Design the soft sweeping surface of a robot vacuum's main brush. It goes round an ABS tube, 25.4 mm outside diameter and 137 mm long, and may use the full length between the end flanges.

The tube's axis runs 25 mm above the floor, in a chamber of 53.4 mm bore. It turns at 1,300 rpm with 0.06 N m. The blades should just reach the floor, knock dust out of rugs and throw it into the air stream, without a hard beat and without pushing the roller to one side.

Between the blades we later glue bristle strips, 10.5 mm wide at their foot and 130 mm long, which follow the blades' line. They need a smooth bed about 27 mm across. Hair, grit and damp are normal. 200,000 a year.

I mould TPU straight round the tube, because it is soft enough to bend on the floor and tough against grit. A 1 mm skin, 27.4 mm across, ties all blades together and makes the bed for the bristles.

There are six fins with their tips at radius 25 mm, level with the floor and 1.7 mm clear of the chamber. They taper from about 2 mm at the skin to 1.2 mm at the tip, so the bend spreads over their height and does not gather at the root. Between two fins the skin leaves about 12 mm, enough for a 10.5 mm strip.

Straight fins would slap the floor along their whole length six times a turn. Each of these twists 48 degrees from the end to the middle and back again, so that contact wanders along the roller through 48 of every 60 degrees. The two mirrored halves cancel each other's side thrust.

The mould needs two halves and two slides. Fins that lie aslant to a slide's way simply bend as it leaves.

CAD program (build123d, mm):

```python
"""Roller fins."""

from build123d import *

O = (0, 0)
DRAFT = 1.0
ROLLER_D = 50
ROLLER_HALF = 70.5
CORE_D = 25.4
FINS = 6
FIN_TWIST = 48
SKIN_D = CORE_D + 2
FIN_ROOT, FIN_TIP = (CORE_D / 2 - 1, 1.1), 0.6  # radius and half the thickness; half the thickness at the tip


def poly(*points, r=0):
    face = Face(Wire.make_polygon([(x, y, 0) for x, y in points]))
    face = face if face.normal_at().Z > 0 else -face
    return Sketch() + (face.fillet_2d(r, face.vertices()) if r else face)


def discs(d, *centres):
    return Sketch() + [Face(Wire.make_circle(d / 2)).moved(Location(c)) for c in centres or [O]]


def prism(sketch, z0, z1, draft=DRAFT, on=Plane.XY):
    """The sketch at height z0, drawn to z1; it narrows on the way by the draft."""
    way, solids = Vector(0, 0, 1 if z1 > z0 else -1), []
    for face in sketch.faces():
        solid = Solid.extrude(face.moved(Location((0, 0, z0))), (0, 0, z1 - z0))
        if draft:
            solid = solid.draft([f for f in solid.faces() if abs(f.normal_at().Z) < 0.5], Plane((0, 0, z0), z_dir=way), draft)
        solids.append(solid.moved(on.location))
    return solids[0] if len(solids) == 1 else Compound(solids)


def pad(sketch, z0, z1, draft=DRAFT, on=Plane.XY):
    add(prism(sketch, z0, z1, draft, on))


def pocket(sketch, z0, z1, draft=DRAFT, on=Plane.XY):
    add(prism(sketch, z0, z1, draft, on), mode=Mode.SUBTRACT)


def holes(d, centres, z0, z1, on=Plane.XY):
    pocket(discs(d, *centres), z0, z1, 0, on)


def chevron(section):
    """A section swept along the roller, twisting one way to the middle and back."""
    half = Solid.extrude_linear_with_rotation(section.face(), (0, 0, 0), (0, 0, ROLLER_HALF - 2), FIN_TWIST)
    return half.fuse(half.mirror(Plane.XY))


fin = chevron(poly((FIN_ROOT[0], -FIN_ROOT[1]), (ROLLER_D / 2, -FIN_TIP), (ROLLER_D / 2, FIN_TIP), FIN_ROOT))
with BuildPart() as fins:
    with PolarLocations(0, FINS):
        add(fin)
    pad(discs(SKIN_D), 2 - ROLLER_HALF, ROLLER_HALF - 2, 0)
    holes(CORE_D, [O], -ROLLER_HALF, ROLLER_HALF)

result = fins.part
```
